A servo steers the single front wheel of a street sweeper through a pair of spur gears. Design the large one, which turns with the wheel fork.

- Datum: the underside of the slewing bearing's inner ring, on the steering axis.
- The pinion has 18 teeth of module 5 at 20°, and its axis is 225 mm away. Its teeth reach from 3 mm above the datum to 21 mm below. They are cut 0.3 mm thin; the pair should have 0.6 mm of backlash.
- The inner ring has eight evenly spaced M12 threads and two 8 mm locating holes, all on a 195 mm circle. The locating holes lie opposite each other, each midway between two threads. The fork's crown is bolted on below, through the gear.
- The fixed outer ring starts 10 mm above the datum.
- Steering turns ±75°, with up to 600 N·m about the axis.
- A sheet box keeps stones out; its nearest wall is 198 mm from the axis.
- 40 a year.

The centre distance settles the teeth: 2 × 225 / 5 − 18 = 72. The pitch circle is 360 mm and the outside 370, which leaves 13 mm to the box.

At 600 N·m a tooth carries 600 / 0.18 = 3.3 kN. The gear is 25 mm thick, and 21 mm of it meets the pinion. With a form factor of about 0.43, the root has 3,333 / (21 × 5 × 0.43) = 74 MPa, modest for C45 without hardening.

A laser-cut blank is drilled, reamed and hobbed. Teeth are cut 0.3 mm thin to complete the backlash. The middle is open to 140 mm.

Eight 13.5 mm holes pass the fork's bolts. At 35 kN each and a friction of 0.12 they hold about 3,300 N·m, so the two reamed 8 mm holes only have to locate the gear.

CAD program (CadQuery, mm):

```python
"""Steering gear. z = 0 is its underside, 25 mm below the datum; its upper face bears on the inner ring."""

import math
import cadquery as cq

SLEW_INNER = (240, 150, 195)
MODULE = 5
GEAR_TEETH = 72
GEAR_T = 25
BACKLASH = 0.3
DOWEL_D = 8
CLEAR = {3: 3.4, 5: 5.5, 6: 6.6, 8: 9, 10: 11, 12: 13.5, 14: 15.5, 16: 17.5}


def tan(angle):
    return math.tan(math.radians(angle))


def polar(radius, angle):
    return radius * math.cos(math.radians(angle)), radius * math.sin(math.radians(angle))


def circle_of(count, across, start=0.5):
    return [polar(across / 2, 360 * (k + start) / count) for k in range(count)]


def gear_outline(teeth):
    """Involute teeth at 20 degrees with the root that a hob leaves; a tooth stands on +x."""
    pitch, corner = MODULE * teeth / 2, 0.25 * MODULE  # the hob's corner is rounded about a point one module deep
    base, tip, land = pitch * math.cos(math.radians(20)), pitch + MODULE, MODULE * (math.pi / 4 - 1.25 * tan(20)) - corner * tan(35) + BACKLASH / 2
    involute = lambda r: math.sqrt((r / base) ** 2 - 1) - math.acos(base / r)
    cuts = [(u, 1 + corner / math.hypot(u, MODULE)) for u in (MODULE / tan(20) * k for k in (0, 0.14, 0.35, 0.65, 1))]
    root = [(math.hypot(u * f, pitch - MODULE * f), math.pi / teeth - math.atan2(u * f, pitch - MODULE * f) + (u - land) / pitch) for u, f in cuts]
    flank = root + [(r, math.pi / 2 / teeth - BACKLASH / 2 / pitch + involute(pitch) - involute(r)) for r in ((root[-1][0] + pitch) / 2, pitch, (pitch + tip) / 2, tip)]
    flanks = []
    for k in range(teeth):
        for side in (-1, 1):
            flanks.append([cq.Vector(*polar(r, 360 * k / teeth + side * math.degrees(half))) for r, half in flank][::-side])
    edges = []
    for points, following in zip(flanks, flanks[1:] + flanks[:1]):
        edges += [cq.Edge.makeThreePointArc(*points[i:i + 3]) for i in range(0, 8, 2)]
        edges.append(cq.Edge.makeLine(points[-1], following[0]))
    return cq.Wire.assembleEdges(edges)


result = (
    cq.Workplane("XY")
    .add(gear_outline(GEAR_TEETH))
    .toPending()
    .pushPoints([(0, 0)])
    .circle(140 / 2)
    .pushPoints(circle_of(8, SLEW_INNER[2]))
    .circle(CLEAR[12] / 2)
    .pushPoints(circle_of(2, SLEW_INNER[2]))
    .circle(DOWEL_D / 2)
    .extrude(GEAR_T)
)
```
